At the top of each tower of a large 3D printer, a stepper motor drives a belt that runs straight down. This part holds the motor to a slotted beam 80 mm high. Taking the middle of the beam's face as datum, the slots run level at 20 mm above and below it, and take M5 nuts. The shaft points at the datum, square to the beam; the motor's mounting face is 56 mm out and the belt's middle 46.5 mm out, with a 19 mm pulley. The motor is a NEMA 23: 56.4 mm square, a 38.1 mm pilot, and holes for M5 on a 47.14 mm square. It weighs 1 kg, is 76 mm long and has a cord reel on its back that pulls 8 N down. The belt is set to 62 N a strand, and the motor adds up to 196 N when it drives the belt's carriage against its top stop, so the two strands together pull down with up to 320 N. 30 a year.

The pulley sits between the motor and the beam, so the bracket has to bridge it and leave the belt a way out below. A hat section does both: a crown for the motor, two legs, two feet on the beam, open at top and bottom. It is 3 mm 5052 sheet, laser cut and bent four times with 4 mm inner radius.

The legs stand 84 mm apart over their outsides, which leaves room for lock nuts behind the crown. Being 70 mm deep, they take the load on edge. About the beam's face it comes to 320 × 46.5 + 10 × 94 + 8 × 144 = 17.0 N m. Over screws 40 mm apart that is 425 N, or 213 N on each upper one.

The feet are the weak section. Each screw is 22 mm from its leg, so 213 × 22 over half a foot's width (35 × 3² / 6 = 52 mm³) gives 89 MPa, just under half of yield. The pilot hole has 0.4 mm of play.

CAD program (FreeCAD, mm):

```python
"""Motor bracket. The origin is the middle of the beam's face; Y points up, and Z out toward the motor."""

import FreeCAD as App
import Part
from FreeCAD import Vector

CELL = 40
MOTOR_H = 56
MOTOR_HOLES = 47.14
MOTOR_PILOT = 38.1
HAT_T, HAT_R, HAT_W, HAT_SPAN, HAT_L, HAT_HOLE_X = 3, 4, 84, 152, 70, 64
CLEAR = {2.9: 3.3, 3: 3.4, 4: 4.5, 5: 5.5, 8: 9}


def boss(d, start, end):
    """A cylinder from one point to another."""
    way = Vector(*end) - Vector(*start)
    return Part.makeCylinder(d / 2, way.Length, Vector(*start), way)


def mirrored(points):
    """A half outline and its mirror image in x."""
    return [*points, *[(-x, y) for x, y in reversed(points) if x]]


def corners(w, h=None):
    return [(x * w / 2, y * (h or w) / 2) for x in (-1, 1) for y in (-1, 1)]


leg = HAT_W / 2
outline = mirrored([(HAT_SPAN / 2, 0), (HAT_SPAN / 2, HAT_T), (leg, HAT_T), (leg, MOTOR_H)]) + mirrored([(HAT_T - leg, 0), (HAT_T - leg, MOTOR_H - HAT_T)])
section = Part.makePolygon([Vector(x, -HAT_L / 2, z) for x, z in outline + outline[:1]])
bracket = Part.Face(section).extrude(Vector(0, HAT_L, 0))
for x, z, r in ((leg, HAT_T, HAT_R), (leg - HAT_T, 0, HAT_R + HAT_T), (leg, MOTOR_H, HAT_R + HAT_T), (leg - HAT_T, MOTOR_H - HAT_T, HAT_R)):
    edges = [e for e in bracket.Edges if abs(abs(e.CenterOfMass.x) - x) + abs(e.CenterOfMass.z - z) < 0.01]
    bracket = bracket.makeFillet(r, edges)

bores = [boss(MOTOR_PILOT + 0.4, (0, 0, MOTOR_H - HAT_T), (0, 0, MOTOR_H))]
for x, y in corners(MOTOR_HOLES) + corners(2 * HAT_HOLE_X, CELL):
    bores.append(boss(CLEAR[5], (x, y, 0), (x, y, MOTOR_H)))

result = bracket.cut(bores)
Part.show(result)
```
